- Job: outer skin on the right of a machine's base cabinet, and air inlet for the electronics inside.
- Datum: the cabinet's front face and the shop floor.
- Frame behind it: legs at 45 to 105 and 1,108.5 to 1,168.5 mm from the front; rails 90 to 150 and 582 to 642 mm high. A corner post fills the first 45 mm. A 1.2 mm rear panel lies behind the rear leg, and its edge should be covered.
- Foot plates, 80 to 90 mm high, lie at 85 to 291 and 1,077 to 1,167 mm; they should not show. Between them the underside stays open at 90 mm.
- The electronics stand 346 to 516 mm from the front, up to 520 mm high.
- Air: 45 m³/h at no more than 2 m/s. Falling drips and objects of 4 mm or more stay out.
- 150 a year.

The skin needs many small air openings that shed drips, and louvres pressed out of the sheet give them without a separate grille. A turret punch forms them with one tool and also notches the outline. DC01 takes this forming well, and 1.5 mm is stiff enough between the frame members it is welded to.

There are 36 louvres, each 120 mm long, in two columns of 18, one beside the electronics and one ahead of them. They open downward with a clear gap of 2.5 mm. Together they give about 36 x 114 x 2.5 = 10,300 mm², so 45 m³/h enters at 1.2 m/s.

The panel is 1,169.7 mm long, which covers the rear panel's edge. Its lower edge lies at 90 mm, level with the frame, but drops to 76 mm over the first 295 mm and the last 129.7 mm. These two skirts hide the foot plates.

CAD program (CadQuery, mm):

```python
"""Right side panel. Lies flat with its outside up: x runs rearward from 680 behind the cabinet's front face, y upward from 76 above the floor."""

import cadquery as cq

SKIN = 1.5
THIN = 1.2
FRONT = -680
BACK = 488.5
SKIRT, UNDER, DECK = 76, 90, 642  # heights: corner skirts, underside and top of the base frame
SKIRT_Y = (-385, 360)
LOUVRE, LOUVRE_Y, LOUVRE_Z = (120, 10, 4), (-434, -190), range(172, 581, 24)


def louvre():
    long, wide, high = LOUVRE
    ends = (
        cq.Workplane("XZ")
        .polyline([(-long / 2, 0), (long / 2, 0), (long / 2 - high, high), (high - long / 2, high)])
        .close()
        .extrude(wide, both=True)
    )
    return (
        cq.Workplane("YZ")
        .polyline([(-wide / 2, 0), (wide / 2, 0), (-wide / 2, high)])
        .close()
        .extrude(long / 2, both=True)
        .intersect(ends)
    )


def side_panel_corners():
    rear = BACK + THIN
    corners = [(FRONT, SKIRT), (SKIRT_Y[0], SKIRT), (SKIRT_Y[0], UNDER), (SKIRT_Y[1], UNDER), (SKIRT_Y[1], SKIRT), (rear, SKIRT), (rear, DECK), (FRONT, DECK)]
    return [(y, z - SKIRT) for y, z in corners]


hood = louvre().val()
hoods = (
    cq.Workplane("XY")
    .pushPoints([(y, z - SKIRT) for y in LOUVRE_Y for z in LOUVRE_Z])
    .eachpoint(lambda loc: hood.moved(loc))
)

result = (
    cq.Workplane("XY")
    .polyline(side_panel_corners())
    .close()
    .extrude(SKIN)
    .union(hoods.translate((0, 0, SKIN)))
    .cut(hoods)
)
```
